The control pod on our benchtop water purifier needs a back that closes its plastic shell and carries the water outlet. Depths count forward from the front cover's face, on which this part is mounted; heights are above the bench, x from the centre.

M4 screws go through the cover into a bracket at x ±30, heights 492 and 522. The shell's inside is 75 mm from the centre, its top at 609.5 with 8.5 mm corners, all at its rear edge; from there it narrows forward by 1° on each side. It has screw bosses at x ±60, height 598.5, ending at depth 1.5, and its floor is held up at x ±50, depth 54, height 472.

The outlet socket, a block 40 mm wide and 36 mm deep, stands at height 480 with its axis at depth 80 and its screws at x ±14, depth 70. A 16 mm collar comes up to it from below. A 6.35 mm tube enters at height 500, a 7 mm cable at 524.

Users may pull the outlet down with 60 N. Ethanol wipes reach the edges. Make 500 a year.

Closing the shell and carrying the outlet are done by one 1.5 mm DC01 sheet, laser-cut, bent and powder-coated. The upright plate is screwed to the cover; its lower edge folds forward into a leg 124 mm wide that reaches depth 97, past the socket.

At the bend, 60 N gives 60 x 79 / (124 x 1.5² / 6) = 102 MPa, below the 140 MPa at which DC01 may yield. Alone the leg would still dip 60 x 77³ / (3 x 210,000 x 34.9) = 1.2 mm. Two 8 mm standoffs at x ±50 therefore tie it to the shell's floor, and the shell braces it.

Three lips, at the sides and top, lie inside the shell and locate it, with a gap of 0.5 mm at its rear edge and, because the shell narrows, 0.3 mm at their tips. Reliefs at their ends let them bend without tearing the plate.

The collar passes a 19 mm hole, 1.5 mm clear all round, and stops on the socket rather than on the steel. The tube has a 16 mm hole, and the cable a 20 mm one with a grommet.

The part in build123d (millimetres):

```python
"""Pod back."""

from functools import cache
from math import radians, tan
from build123d import *

NOTCH_Y = 84
POD_HALF, POD_Y, POD_Z, POD_TOP, POD_R, POD_EDGE = 77.5, 83, 468.5, 612, 11, 4
POD_WALL = 2.5
MOULD_DRAFT = 1
POD_BOSSES = [(x, 598.5) for x in (-60, 60)]
FILTER_Y = 4
COLLAR_D = 16
CLEAR_3 = 3.8
CLEAR_4 = 4.5
GROMMET_HOLE = 20
POD_STANDOFF = (7.1, 8)
SHEET = 1.5
BEND = 3
LIP = 17
SHORT_LIP = 10
PLAY = 0.5
POD_FIX = [(x, z) for x in (-30, 30) for z in (492, 522)]
RIBBON_Z = 524
POD_SCREWS = [(x, 30) for x in (-50, 50)]
LEG_Z = POD_Z + POD_WALL + (POD_Y - POD_SCREWS[0][1]) * tan(radians(MOULD_DRAFT)) + POD_STANDOFF[1] + 0.03  # top of the pod's steel leg
SOCKET_PORT = 20
SOCKET_FIX = [(x, 10) for x in (-14, 14)]
UP = (Align.CENTER, Align.CENTER, Align.MIN)
Y = Vector(0, 1, 0)
Z = Vector(0, 0, 1)
CUT = Mode.SUBTRACT


def rod(start, way, d, length, mode=Mode.ADD):
    add(Solid.make_cylinder(d / 2, length, Plane(start, z_dir=way)), mode=mode)


def bore(start, way, d, depth):
    rod(start, way, d, depth, CUT)


def holes(places, d):
    with Locations(*places):
        Circle(d / 2, mode=CUT)


def flange(start, end, length=LIP, angle=90):
    """A bent edge on a plate that lies on z = 0, to the left of start-end; a positive angle folds up."""
    start, end = Vector(start), Vector(end)
    edge = Face(Wire.make_polygon([start, end, end + Z * SHEET, start + Z * SHEET]))
    hinge = Axis(start + Z * BEND, start - end) if angle > 0 else Axis(start + Z * (SHEET - BEND), end - start)
    way = (end - start).normalized().cross(Z).rotate(hinge.located(Pos(-hinge.position)), abs(angle))
    add([Solid.revolve(edge, abs(angle), hinge), Solid.extrude(edge.rotate(hinge, abs(angle)), way * length)])


def lip(start, end, angle=90):
    """A short flange between two reliefs, with its outside on the line start-end."""
    start, end = Vector(start), Vector(end)
    edge = Plane((start + end) / 2, x_dir=end - start, z_dir=Z)
    with Locations(edge):
        Box((end - start).length + 2 * SHEET, 2 * BEND, SHEET, align=UP, mode=CUT)
    flange(start + edge.y_dir * BEND, end + edge.y_dir * BEND, SHORT_LIP, angle)


def plate(x0, y0, x1, y1, mode=Mode.ADD):
    Polygon((x0, y0), (x1, y0), (x1, y1), (x0, y1), align=None, mode=mode)


def pod_outline(inset):
    with BuildSketch() as section:
        plate(inset - POD_HALF, POD_Z + inset, POD_HALF - inset, POD_TOP - inset)
        fillet(section.vertices().group_by(Axis.Y)[-1], POD_R - inset)
        fillet(section.vertices().group_by(Axis.Y)[0], POD_EDGE + 3 - inset)
    return section.sketch


@cache
def make_pod_back():
    """Closes the pod, with three lips inside the shell; its leg carries the outlet socket, and the shell braces the leg

    Drawn lying on the cover's face: y is the height above the bench, z the depth forward.
    The constants give depths as a y that runs rearward, to NOTCH_Y at the cover's face; SOCKET_FIX counts from the socket's axis at FILTER_Y.
    """
    low, side, top = LEG_Z - SHEET, POD_HALF - POD_WALL - PLAY, POD_TOP - POD_WALL - PLAY
    with BuildPart() as back:
        with BuildSketch():
            add(pod_outline(POD_WALL + PLAY))
            split(bisect_by=Plane((0, low + BEND), z_dir=Y))
            holes(POD_FIX + POD_BOSSES, CLEAR_4)
            holes([(0, LEG_Z + SOCKET_PORT)], 16)
            holes([(0, RIBBON_Z)], GROMMET_HOLE)
        extrude(amount=SHEET)
        lip((side, low + 12), (side, top - 12))
        lip((54, top), (-54, top))
        lip((-side, top - 12), (-side, low + 12))
        flange((-62, low + BEND), (62, low + BEND), NOTCH_Y - FILTER_Y + 14)
        for (x, y), d in (*((at, POD_STANDOFF[0]) for at in POD_SCREWS), *(((x, FILTER_Y + y), CLEAR_3) for x, y in SOCKET_FIX), ((0, FILTER_Y), COLLAR_D + 3)):
            bore((x, low, NOTCH_Y - y), Y, d, SHEET)
    return back.part


result = make_pod_back()
```
